Eight of these form one row of a potato-cutting grid with 9 mm pitch; 24,000 a year. A second row of eight, 0.6 mm thick, crosses them at right angles. Both rows have their edges in one plane, which is the datum.

The crossing blades are pushed on from behind. They are notched from their edge to a depth of 6.4 mm, and must drop in fully.

The blades span a window 81 mm wide. At each end the blade sits in a slit 0.7 mm wide, cut into the window's wall from behind; its floor is 5.4 mm behind the datum. Behind the slits a fixed lip takes the cutting load, 8.3 mm behind the datum. The lip's opening is 82 mm wide, and the recess before it 89.6 mm. There is free depth of 13 mm behind the edge.

The cutting force on one blade is about 55 N in daily use and 95 N in a hard pull, over the middle 50 mm. Wet starch and salt, hand washed; the edge must last.

A thin edge that keeps sharp in salt water points to hardened 420 stainless strip. It is 0.6 mm thick, punched, hardened to about 50 HRC, then ground with a 12° bevel on both sides.

The body is 80 mm long and 11 mm deep, to pass the lip's opening and the narrower window. Tangs 2.4 mm deep bring the length to 88 mm, so 3 mm at each end bears on the lip. They stay 0.5 mm clear of the slits' floors.

Eight notches open at the back, 0.8 mm wide for the crossing blades. They stop 6.2 mm from the edge, which leaves 0.2 mm of play where the rows meet, so the crossing blades go fully home.

The load bends the blade towards its back and pulls the notches open. The remaining 6.2 mm, less the bevel, has a section modulus of about 3.1 mm³ at the notch, so the 1.4 Nm of a hard pull gives about 450 MPa before any notch effect. A square notch end would start cracks there, so each ends in a round eye 2 mm across.

CAD program (CadQuery, mm):

```python
"""Medium lower blade. The edge lies on y = 0, bevelled on both sides."""

from math import radians, tan
import cadquery as cq

WINDOW = 81  # the square that the blades span
CELLS = {"fine": 12, "medium": 9, "coarse": 6}  # sold as the 7, 9 and 13 mm cuts
BLADE_T = {"fine": 0.5, "medium": 0.6, "coarse": 0.8}  # fewer blades share a coarser grid's load
BLADE_H, BEVEL, EDGE_Z, EDGE_L, BLADE_L = 11, 12, 1.2, 80, 88
CROSSING, NOTCH_PLAY, EYE = 6.3, 0.2, 2  # from the edge to where the notches meet; each ends in a round eye against cracks
TANG_H = 2.4
BACK_Z = 9.5
TANG = (BACK_Z - TANG_H - EDGE_Z, BACK_Z - EDGE_Z)


def blade_places(size):
    return [WINDOW * (k / CELLS[size] - 0.5) for k in range(1, CELLS[size])]


def notches(size, upper):
    """Upper blades are notched from the edge, lower ones from the back."""
    way = -1 if upper else 1
    t = BLADE_T[size]
    eye_y = CROSSING + way * (EYE - NOTCH_PLAY) / 2
    return (
        cq.Workplane("XY")
        .pushPoints([(at, eye_y) for at in blade_places(size)])
        .circle(EYE / 2)
        .extrude(t, both=True)
        .pushPoints([(at, eye_y + way * BLADE_H / 2) for at in blade_places(size)])
        .rect(t + NOTCH_PLAY, BLADE_H)
        .extrude(t, both=True)
    )


size = "medium"
upper = False

t = BLADE_T[size]
rise = t / 2 / tan(radians(BEVEL))
blade = (
    cq.Workplane("YZ")
    .polyline([(0, 0), (rise, -t / 2), (BLADE_H, -t / 2), (BLADE_H, t / 2), (rise, t / 2)])
    .close()
    .extrude(EDGE_L / 2, both=True)
)
tangs = cq.Workplane("XY").center(0, sum(TANG) / 2).box(BLADE_L, TANG[1] - TANG[0], t)

result = blade.union(tangs).cut(notches(size, upper))
```
